The middle suction plate of a slab lifter carries the largest share of the stone: about 5 kN straight down, or 2.2 kN sideways when the slab is upright. On offcuts it works alone and has to hold 200 kg upright with a safety of two at -60 kPa and a friction of 0.5. An offcut may be only 800 x 500 mm, and the plate with its seal must fit on it.

Datum is the middle of the flat underside, with x along the plate's long side. The mount's underside is 63 mm above it, and the plate may rise 6 mm toward it. Two 16 mm shoulder screws with M12 ends stand at x = ±68 mm, and their shoulders end 35 mm above the underside. Two 22 mm springs, 22 mm long when fitted, stand at x = ±30 mm. A G3/8 hose tail goes on top. Vacuum reaches -80 kPa. We build 100 a year.

Upright offcuts need 2 x 1,962 N / (0.5 x 60 kPa), or 0.13 m². The 5 kN pull needs more with the same safety: 10 kN / 60 kPa is 0.17 m². I make the plate 680 x 350 mm with 110 mm corners, which encloses 0.18 m² inside the seal and still fits the smallest offcut.

It is a sand casting in A356, since 100 a year pays for a pattern but not for a die. The floor is 6 mm thick inside a 24 mm high rim. A spine 56 mm wide runs lengthwise under both screws, and four cross ribs, at 125 and 250 mm either side of the middle, tie the long rims to it.

The boss is long and narrow, 180 x 60 mm, because screws and springs stand in one line. It ends 57 mm up to leave the 6 mm of movement. The shoulders sit 22 mm deep in it and take the sideways load, and the tapped holes end 11 mm above the underside, so they cannot leak. A milled rebate, 24 x 9 mm, takes the seal.

CAD program (FreeCAD, mm):

```python
"""Centre pad."""

from math import radians, sin, tan

import FreeCAD as App
import Part
from FreeCAD import Vector

M12 = (12, 1.75, 10.2)
G38 = (16.66, 1.337, 15.25)
PORT_DEPTH = 11
SLEEVE = 90
LEAD_IN = 0.7
CARRIER_T = 8
SLAB_Z = -120
FACE_T = 4
PAD_Z = SLAB_Z + FACE_T
FLOOR_T, RIM_H, RIM_W, RIM_R, RIB_H, PORT_D, PORT_H = 6, 24, 27, 13, 19, 34, 27
REBATE_W, REBATE_DEPTH = 24, 9  # the seal's seat along the pad's edge
STUD_D = 16
STUD_THREAD = 18
FLOAT = 6
SPRING_L = 22
SPRING_POCKET = 24
DISC_SPRING, DISCS = (31.5, 16.3, 1.5, 2.4), 10  # DIN 2093: outside, bore, thickness, height
CENTRE = dict(size=(680, 350, 110), rib=56, cross=(-250, -125, 125, 250), boss=(180, 60), seat=-SLEEVE / 2, port=(-256, -80),
              studs=[(-68, 0), (68, 0)], shoulder=60, stack=DISCS * DISC_SPRING[3], springs=[(-30, 0), (30, 0)])
O = Vector(0, 0, 0)
X = Vector(1, 0, 0)
Z = Vector(0, 0, 1)
DOWN = Vector(0, 0, -1)


def bore(at, along, d, depth):
    return Part.makeCylinder(d / 2, depth, Vector(*at), along)


def tapped(at, along, thread, depth, drilled):
    """A tapped hole that goes on at the tap drill's size."""
    return [bore(at, along, thread[0], depth), bore(at, along, thread[2], drilled)]


def lead_in(at, along, d):
    """The chamfer at a bore's mouth."""
    return Part.makeCone(d / 2 + LEAD_IN, d / 2, LEAD_IN, Vector(*at), along)


def rounded(corners):
    """A flat outline through the corners (x, y) or (x, y, radius)."""
    points = [Vector(c[0], c[1], 0) for c in corners]
    ends, arcs = [], []
    for i, c in enumerate(corners):
        p = points[i]
        if len(c) > 2:
            r = c[2]
            a = (points[i - 1] - p).normalize()
            b = (points[(i + 1) % len(points)] - p).normalize()
            half = a.getAngle(b) / 2
            start, end = p + a * (r / tan(half)), p + b * (r / tan(half))
            middle = p + (a + b).normalize() * (r / sin(half) - r)
            ends.append((start, end))
            arcs.append(Part.Arc(start, middle, end).toShape())
        else:
            ends.append((p, p))
            arcs.append(None)
    edges = []
    for i, arc in enumerate(arcs):
        edges.append(Part.LineSegment(ends[i - 1][1], ends[i][0]).toShape())
        if arc:
            edges.append(arc)
    return Part.Wire(edges)


def upright(corners):
    """A rounded face that stands in the XZ plane."""
    return Part.Face(rounded(corners)).rotated(O, X, 90)


def rounded_rectangle(length, width, r, z=0):
    x, y = length / 2, width / 2
    return rounded([(x, -y, r), (x, y, r), (-x, y, r), (-x, -y, r)]).translated(Vector(0, 0, z))


def pad_ring(pad, outer, inner, depth):
    """A band that follows a pad's edge, between two distances inward from it."""
    length, width, r = pad["size"]
    outside, inside = (
        Part.Face(rounded_rectangle(length - 2 * d, width - 2 * d, r - d)).extrude(Z * depth) for d in (outer, inner)
    )
    return outside.cut(inside)


def boss_top(pad):
    return pad["seat"] - CARRIER_T - FLOAT - PAD_Z


def spring_seat(pad):
    return pad["seat"] - CARRIER_T - SPRING_L - PAD_Z


def stud_seat(pad):
    """The floor of the bore in which a stud's shoulder stands, 21 deep or more."""
    return pad["seat"] + pad["stack"] - pad["shoulder"] - PAD_Z


def pad_tray(pad):
    """The floor and its rounded rim: one section, turned at the corners and drawn along the sides."""
    length, width, r = pad["size"]
    x, y = length / 2 - r, width / 2 - r
    section = upright([
        (0, 0),
        (r, 0),
        (r - RIM_H * tan(radians(2)), RIM_H, RIM_R),
        (r - RIM_W, RIM_H, 10),
        (r - RIM_W - (RIM_H - FLOOR_T) * tan(radians(30)), FLOOR_T, 6),
        (0, FLOOR_T),
    ])
    pieces = []
    for cx, cy, turn, run in ((x, y, 0, 2 * y), (-x, y, 90, 2 * x), (-x, -y, 180, 2 * y), (x, -y, 270, 2 * x)):
        place = App.Placement(Vector(cx, cy, 0), App.Rotation(Z, turn)).toMatrix()
        pieces.append(section.revolve(O, Z, 90).transformed(place))
        pieces.append(section.extrude(Vector(0, -run, 0)).transformed(place))
    middle = Part.makeBox(2 * x, 2 * y, FLOOR_T, Vector(-x, -y, 0))
    return middle.multiFuse(pieces).removeSplitter()


def pad_casting(pad):
    """A pad as cast: floor, rounded rim, ribs, centre boss and port boss."""
    length, width, r = pad["size"]
    top, (boss_l, boss_w), flare = boss_top(pad), pad["boss"], tan(radians(16))
    bodies = []

    ribs = [(0, 90, length, pad["rib"], RIB_H), *((x, 0, width, 22, RIB_H - 3) for x in pad["cross"])]
    for x, turn, span, rib_w, rib_h in ribs:
        foot = rib_w / 2 + (rib_h - FLOOR_T) * tan(radians(25))
        half = [(foot + 8, FLOOR_T - 1), (foot + 8, FLOOR_T - 0.2), (foot, FLOOR_T + 0.2, 5), (rib_w / 2, rib_h, 5)]
        profile = upright(half + [(-c[0], *c[1:]) for c in reversed(half)])
        reach = span / 2 - RIM_W + 5
        rib = profile.translated(Vector(0, -reach, 0)).extrude(Vector(0, 2 * reach, 0))
        bodies.append(rib.rotated(O, Z, turn).translated(Vector(x, 0, 0)))

    sections = []
    for z, blend in ((FLOOR_T - 1, 7), (FLOOR_T + 1.5, 2.5), (FLOOR_T + 6, 0), (top, 0)):
        spread = (top - z) * flare + blend
        sections.append(rounded_rectangle(boss_l + 2 * spread, boss_w + 2 * spread, 16 + spread, z))
    bodies.append(Part.makeLoft(sections, True, True))
    bodies.append(Part.makeLoft([
        rounded_rectangle(boss_l + 150, pad["rib"] - 8, 12, RIB_H - 2),
        rounded_rectangle(boss_l - 10, pad["rib"] - 20, 6, top - 10),
    ], True, True))

    port = upright([(0, FLOOR_T - 1), (PORT_D / 2 + 9, FLOOR_T - 1), (PORT_D / 2 + 9, FLOOR_T - 0.3), (PORT_D / 2 + 2, FLOOR_T + 0.3, 4), (PORT_D / 2, PORT_H), (0, PORT_H)])
    bodies.append(port.revolve(O, Z, 360).translated(Vector(*pad["port"], 0)))

    casting = pad_tray(pad)
    for body in bodies:
        casting = casting.fuse(body).removeSplitter()
    return casting


STUD_TAP = (STUD_THREAD + 3, STUD_THREAD + 6)
pad = CENTRE

casting = pad_casting(pad)
plate = casting.cut(pad_ring(pad, -1, REBATE_W, REBATE_DEPTH))
holes = []
for x, y in pad["springs"]:
    holes.append(bore((x, y, boss_top(pad)), DOWN, SPRING_POCKET, boss_top(pad) - spring_seat(pad)))
for x, y in pad["studs"]:
    holes.append(bore((x, y, boss_top(pad)), DOWN, STUD_D, boss_top(pad) - stud_seat(pad)))
    holes.append(lead_in((x, y, boss_top(pad)), DOWN, STUD_D))
    holes += tapped((x, y, stud_seat(pad)), DOWN, M12, *STUD_TAP)
holes += tapped((*pad["port"], PORT_H), DOWN, G38, PORT_DEPTH + 3, PORT_H)
for hole in holes:
    plate = plate.cut(hole)

result = plate.removeSplitter()
Part.show(result)
```
